One shaft carries everything that turns in a servo motor. Distances run back from the flange plane.
- Pinion: 19 k6, 40 mm ahead of the plane, plain, M6 centre thread.
- Front bearing: bore 20, from 11.5 to 25.5, against a shoulder.
- Rotor: laminated core, bore 21.96, from 39.2 to 140, pressed on and carrying 12 N m; end plates, bore 22.2, with 4 mm webs at both ends, the front one against a shoulder.
- Brake hub: bore 18, from 147.75 to 166.75, 6 x 6 x 14 key, 5 N m.
- Shim and spacer, bore 17.05, to 197.85; rear bearing, bore 17, to 209.85; then an M17 x 1 nut 5 mm thick that clamps all back to the hub's front end.
- Resolver rotor: from 215.85, 16 long, on a tolerance ring for 12 mm.
- Load: 400 N across the tip, 4,500 rpm. 20,000 a year.

Every piece behind the core goes on from the rear, so the diameters step down that way: 22, 18, 17 and 12 mm. A 26 mm collar between front bearing and core gives both their shoulders.

The 400 N bends the shaft most at the front bearing. In the 19.5 mm grinding relief behind that seat the moment is 22.8 N m, or 31 MPa, low for quenched and tempered 42CrMo4. The diameters therefore follow the bearings and fits.

I turn it from bar, then grind the pinion and bearing seats and the hub seat between centres, true within 0.02 mm. Reliefs 2 mm wide let the wheel run out. The core seat is knurled to 22.15 mm, so the core bites while the end plates slide over. The keyway is 3.5 mm deep. The 12 mm tail is 17 mm long and leaves a shoulder for the resolver.

CAD program (build123d, mm):

```python
"""Shaft. Z = 0 is the flange plane and Z points forward to the pinion, so distances back from the plane are negative."""

import math
from build123d import *

FRONT_L = 38
REAR_L = 60.5
SHEET = 0.35
SHEETS = 281
END_SHEET, END_SHEETS = 1, 2  # plain rings at each end of the stator's stack, which sets where the rear bearing lies
STACK_L = SHEETS * SHEET + 2 * END_SHEETS * END_SHEET  # stacked under pressure to this length within 0.2; the count of sheets gives way
X_STACK = -FRONT_L
X_REAR = X_STACK - STACK_L
X_HOUSING = X_REAR - REAR_L
BREAK = 0.5  # lead-in chamfers
FRONT_BEARING = (20, 47, 14)  # 6204: bore, outside, width
FRONT_BEARING_DEPTH = 11.5
X_FRONT_BEARING = -FRONT_BEARING_DEPTH - FRONT_BEARING[2]
PITCH = {3: 0.5, 4: 0.7, 5: 0.8, 6: 1}
DRILL_POINT = 140
REGISTER_H = 6
REAR_BEARING = (17, 40, 12)  # 6203
REAR_BEARING_DEPTH = 3  # behind the face that carries the brake's fixed magnet body
RESOLVER_DEPTH = 15
X_BRAKE = X_HOUSING + REGISTER_H
X_REAR_BEARING = X_BRAKE - REAR_BEARING_DEPTH
X_RESOLVER = X_HOUSING - RESOLVER_DEPTH
X_CORE = -39.2
CORE_SEAT_D = 22
PLATE_WEB = 4
END_D, END_L, END_CHAMFER = 19, 40, 1
OVERSIZE = 0.01  # the shaft end, the bearing seats and the brake hub's seat are ground this much over size
RELIEF_W, RELIEF_DEPTH = 2, 0.25
CENTRE_THREAD, CENTRE_THREAD_L, CENTRE_DRILL_L, CENTRE_BORE, CENTRE_BORE_L, CENTRE_CONE = 6, 16, 21, 6.4, 5, 9.6
SHOULDER_D = 26
X_SHOULDER = X_CORE + PLATE_WEB
BRAKE_SEAT_D = 18
KEY = (14, 6, 6)
KEY_DEPTH = 3.5
NUT_PITCH = 1
TAIL_D, TAIL_L, TAIL_CENTRE_D = 12, 17, 4
BRAKE_L = 25
ARMATURE_T = 4.3
BRAKE_STROKE = 0.3
LEAF_T = 0.5
BRAKE_HUB_L = 17
HUB_NOSE = 2
X_ARMATURE = X_BRAKE + BRAKE_L
X_BRAKE_HUB = X_ARMATURE + ARMATURE_T + BRAKE_STROKE + LEAF_T
X_CORE_SEAT_END = X_BRAKE_HUB + BRAKE_HUB_L  # the nut clamps bearing, spacer, shim and hub against this shoulder


def tan(degrees):
    return math.tan(math.radians(degrees))


def tap_drill(size):
    return round(size - PITCH[size], 1)


def drill_depth(size, thread):
    """Full-diameter depth under a blind thread."""
    return thread + 3 * PITCH[size]


def point_length(diameter):
    return diameter / 2 / tan(DRILL_POINT / 2)


def half_section(points, rounds=()):
    """The half section (radius, Z) of a round piece; rounds: (corner's number, radius)."""
    with BuildSketch(Plane.XZ) as section:
        with BuildLine():
            Polyline(*points, close=True)
        make_face()
        for corner, radius in rounds:
            fillet(section.vertices().sort_by_distance((*points[corner], 0))[0], radius)
    return section.sketch


def ring_section(inside, outside, z0, z1):
    return half_section([(inside / 2, z0), (outside / 2, z0), (outside / 2, z1), (inside / 2, z1)])


def tapped_hole(size, thread, depth=None):
    """Cutter for a blind tapped hole that runs down from Z = 0; the thread is drawn at its major diameter."""
    core, depth = tap_drill(size) / 2, depth or drill_depth(size, thread)
    with BuildPart() as hole:
        revolve(half_section([(0, 0), (size / 2, 0), (size / 2, -thread), (core, -thread), (core, -depth), (0, -depth - point_length(2 * core))]), Axis.Z)
    return hole.part


X_BRAKE_SEAT_END = X_BRAKE_HUB - HUB_NOSE / 2
X_KEY = (X_CORE_SEAT_END - RELIEF_W + X_BRAKE_SEAT_END) / 2
X_NUT = X_REAR_BEARING - REAR_BEARING[2]
X_TAIL = X_RESOLVER - TAIL_L
KEY_FLOOR = BRAKE_SEAT_D / 2 - KEY_DEPTH
NUT_RELIEF = (REAR_BEARING[0] - 1.5 * NUT_PITCH, X_NUT - RELIEF_W / 2)  # diameter, rear edge

end, front, brake, rear = ((d + OVERSIZE) / 2 for d in (END_D, FRONT_BEARING[0], BRAKE_SEAT_D, REAR_BEARING[0]))
shoulder, core, thread, tail = (d / 2 for d in (SHOULDER_D, CORE_SEAT_D, REAR_BEARING[0], TAIL_D))
with BuildPart() as shaft:
    revolve(half_section([
        (0, END_L), (end - END_CHAMFER, END_L), (end, END_L - END_CHAMFER), (end, 0), (front - 0.3, 0), (front, -0.3),
        # behind the front bearing
        (front, X_FRONT_BEARING), (shoulder - BREAK, X_FRONT_BEARING), (shoulder, X_FRONT_BEARING - BREAK), (shoulder, X_SHOULDER), (core, X_SHOULDER),
        (core, X_CORE_SEAT_END + BREAK), (core - BREAK, X_CORE_SEAT_END), (brake, X_CORE_SEAT_END), (brake, X_BRAKE_SEAT_END + BREAK), (rear, X_BRAKE_SEAT_END),
        (rear, X_NUT), (thread, X_NUT), (thread, X_RESOLVER + BREAK), (thread - BREAK, X_RESOLVER), (tail, X_RESOLVER),
        (tail, X_TAIL + BREAK), (tail - BREAK, X_TAIL), (0, X_TAIL)]), Axis.Z)
    for seat, z0 in ((END_D, 0), (FRONT_BEARING[0], X_FRONT_BEARING), (BRAKE_SEAT_D, X_CORE_SEAT_END - RELIEF_W), (REAR_BEARING[0], X_BRAKE_SEAT_END - RELIEF_W)):  # run-outs for the wheel
        revolve(ring_section(seat - 2 * RELIEF_DEPTH, seat + 1, z0, z0 + RELIEF_W), Axis.Z, mode=Mode.SUBTRACT)
    revolve(ring_section(NUT_RELIEF[0], SHOULDER_D, NUT_RELIEF[1], NUT_RELIEF[1] + RELIEF_W), Axis.Z, mode=Mode.SUBTRACT)
    with BuildSketch(Plane((0, KEY_FLOOR, X_KEY), x_dir=(0, 0, 1), z_dir=(0, 1, 0))):  # keyway for the brake's hub
        SlotOverall(*KEY[:2])
    extrude(amount=KEY[2], mode=Mode.SUBTRACT)
    with Locations((0, 0, END_L)):
        add(tapped_hole(CENTRE_THREAD, CENTRE_THREAD_L, CENTRE_DRILL_L), mode=Mode.SUBTRACT)
    revolve(half_section([(0, END_L), (CENTRE_CONE / 2, END_L), (CENTRE_BORE / 2, END_L - (CENTRE_CONE - CENTRE_BORE) / 2 / tan(30)), (CENTRE_BORE / 2, END_L - CENTRE_BORE_L),
                          (0, END_L - CENTRE_BORE_L - point_length(CENTRE_BORE))]), Axis.Z, mode=Mode.SUBTRACT)
    revolve(half_section([(0, X_TAIL), (TAIL_CENTRE_D / 2, X_TAIL), (0, X_TAIL + TAIL_CENTRE_D / 2 / tan(30))]), Axis.Z, mode=Mode.SUBTRACT)

result = shaft.part
```
